Low down in a 400 V distribution board runs the neutral bar, on two insulators. Design the support behind it.

The board's steel sides are 1100 mm apart, and the support spans that width. Its front face lies 354 in front of the rear partition. The datum is the middle of the board, on the insulators' line, 234 above the floor. The insulators stand 440 to the left and right. They are 30 across and 30 high, and M8 x 12 bolts hold them from behind. An 8 rod for wire ties ends on the support's face, 540 to the right. A bare conductor crosses underneath, its top 47 below datum; keep 8 or more away from it.

Fitters tighten cable lugs on the neutral bar, so allow for a push of 250 N at its middle. The bay is dry but unheated, -45 to +40 °C. One a board, 150 a year.

A flat strip of this length would give under a spanner, so the rail is a folded channel, laser cut from 3 mm S235. It is 1100 long, to be welded to both sides.

The face is 60 high. That seats the 30 insulators and leaves 17 to the conductor below. The flanges are 25 deep and point backward, which keeps the front flat for the insulators and the wire rod. Between them 54 is open, enough for a socket on the M8 heads.

A push of 250 N on the neutral bar puts 125 N on each insulator, 110 from the board's side. With a section modulus of about 950 mm³ that is 125 x 110 / 950 = 14 MPa.

Two 9 holes, 880 apart, take the bolts. Through 3 of steel, an M8 x 12 still has 9 in the insulator's thread.

CAD program (OpenSCAD, mm):

```openscad
// Neutral rail.

$fn = 96;

PLATE = 3;
FLANGE = 25;
BOARD_W = 1100;
STANDOFF_Y = 440;
NARROW_RAIL = 60;
CLEAR_8 = 9;  // clearance hole for M8
SIDES = [-1, 1];
eps = 0.01;


// Block hanging from the first axis, its two top corners rounded.
module round_top(width, depth, r) {
    hull() {
        for (s = SIDES)
            translate([s * (width / 2 - r), -r]) circle(r);
        translate([-width / 2, -depth]) square([width, depth - r]);
    }
}

// Section of a folded channel whose back lies on the first axis; the inside radius is one thickness.
module trough(width, depth, t) {
    difference() {
        round_top(width, depth, 2 * t);
        translate([0, -t]) round_top(width - 2 * t, depth - t + eps, t);
    }
}

// A folded channel along X, its face on XY and its flanges toward -Z.
module board_rail(height) {
    rotate([90, 0, 90])
        linear_extrude(BOARD_W, center = true)
            trough(height, FLANGE, PLATE);
}

module neutral_rail() {
    difference() {
        board_rail(NARROW_RAIL);
        for (s = SIDES)
            translate([s * STANDOFF_Y, 0, -PLATE - eps])
                cylinder(d = CLEAR_8, h = PLATE + 2 * eps);
    }
}

neutral_rail();
```
